This is the left side wall of a cart's control head, which stands on a sheet-metal column. Datum is the column's rear top edge; sizes are (forward, up) in mm.

The wall closes the end of a bent front sheet, 2 mm thick, with 4 mm outer bend radii. That sheet runs through (55, 0), (67, 25.7), (67, 125), (-14.6, 300) and (-53.8, 300). The outer face of a removable rear cover runs from (-55.9, 300) through (0, 105) to (0, 0). The wall is joined to the front sheet and to the column's 2 mm side.

A push button with a 16 mm bush sits at (19, 66). At (18, 30) the cover is held by a peg 7 mm across, which stands 4 mm out from a face 0.8 mm inside the wall. Hands touch the edges. 150 a year.

The neighbours give the outline, so the choices left are thickness, joints and holes. A flat blank of 2 mm DC01 is enough. It has the thickness of the sheets that it is welded to, which makes the seams easy to weld and dress flush. It needs no flanges, because the front sheet butts against its inside.

The five upper corners are rounded 4 mm, and the three at the front so follow the front sheet's bends. The two lower ones stay sharp where they meet the column.

The button's hole is 16.2 mm. The peg's is 7.5 mm, so the cover can settle by a quarter of a millimetre each way. The peg crosses the 0.8 mm gap and the 2 mm wall, and still stands 1.2 mm proud.

Outline and button hole have their edges broken by 0.25 mm on both faces. The wall is coated with the welded mast.

The part in build123d (millimetres):

```python
"""Left cheek. x = 0 is its outer face and x runs inward; y is forward and z up, and the brief's datum lies at y = 325, z = 810."""

import math
from build123d import *

def tan(degrees):
    return math.tan(math.radians(degrees))


BOTH = (1, -1)  # right then left, front then rear
RIGHT = (1, 0, 0)
LEFT = (-1, 0, 0)
EDGE_BREAK = 0.25  # comes off the cut edges that a hand meets
SCREW_HOLE_MOST = 10  # any wider cut-out has its edges broken too
SHEET = 2  # column and head
BUTTON_HOLE = 16.2
MAST_BACK = 325
MAST_DEPTH = 55
MAST_WIDE = 170
MAST_FRONT = MAST_BACK + MAST_DEPTH
SEAM_Z = 810
CREASE_Z = 915
MAST_TOP = 1110
HEAD_LEAN = 16
HEAD_FRONT, FACE_KNEE_Z, FACE_LEAN = 392, 935, 25  # front of the head
HEAD_INSIDE = MAST_WIDE - 2 * SHEET
HEAD_TOP_BACK = MAST_BACK - (MAST_TOP - CREASE_Z) * tan(HEAD_LEAN)
HEAD_TOP_FRONT = HEAD_FRONT - (MAST_TOP - FACE_KNEE_Z) * tan(FACE_LEAN)
COVER_PLAY = 0.8
COVER_ANGLE_Z = 840
COVER_ANGLE_HOLE = 16
PEG_HOLE = 7.5  # the head of a screw in an angle inside the cover stands in the cheek as a peg, so the cover keeps its play
BUTTON_Y, BUTTON_Z = 344, 876


def on_side(side, x, y, z):
    """A place on a right (1) or left (-1) wall: z outward, y up."""
    return Plane((side * x, y, z), (0, side, 0), (side, 0, 0)).location


CHEEK_SCREWS = [on_side(side, HEAD_INSIDE / 2 - COVER_PLAY, MAST_BACK + SHEET + COVER_ANGLE_HOLE, COVER_ANGLE_Z) for side in BOTH]


def deburred(blank, *ways):
    """A cut sheet with its edges broken round the windows, and round the faces that lie furthest these ways."""
    with BuildPart() as sheet:
        add(blank)
        rims = [face.outer_wire() for way in ways for face in sheet.faces().group_by(Axis((0, 0, 0), way))[-1]]
        windows = [wire for face in sheet.faces() for wire in face.inner_wires() if wire.length > math.pi * SCREW_HOLE_MOST]
        chamfer(list(dict.fromkeys(edge for wire in rims + windows for edge in wire.edges())), EDGE_BREAK)
    return sheet.part


def head_front_line():
    """Chin, camera face and screen face, as (y, z)."""
    chin = SEAM_Z + (HEAD_FRONT - MAST_FRONT) / tan(FACE_LEAN)
    return [(MAST_FRONT, SEAM_Z), (HEAD_FRONT, chin), (HEAD_FRONT, FACE_KNEE_Z), (HEAD_TOP_FRONT, MAST_TOP)]


def head_cheek(y, z):
    with BuildSketch() as cheek:
        Polygon(*head_front_line(), (HEAD_TOP_BACK, MAST_TOP), (MAST_BACK, CREASE_Z), (MAST_BACK, SEAM_Z), align=None)
        fillet(cheek.vertices().filter_by(lambda v: v.Y > SEAM_Z + 1), 2 * SHEET)
        with Locations((y, z)):
            Circle(BUTTON_HOLE / 2, mode=Mode.SUBTRACT)
        with Locations((CHEEK_SCREWS[0].position.Y, COVER_ANGLE_Z)):
            Circle(PEG_HOLE / 2, mode=Mode.SUBTRACT)
    return Plane.YZ * cheek.sketch


def left_cheek_blank():
    with BuildPart() as cheek:
        extrude(head_cheek(BUTTON_Y, BUTTON_Z), SHEET, (1, 0, 0))
    return cheek.part


result = deburred(left_cheek_blank(), RIGHT, LEFT)
```
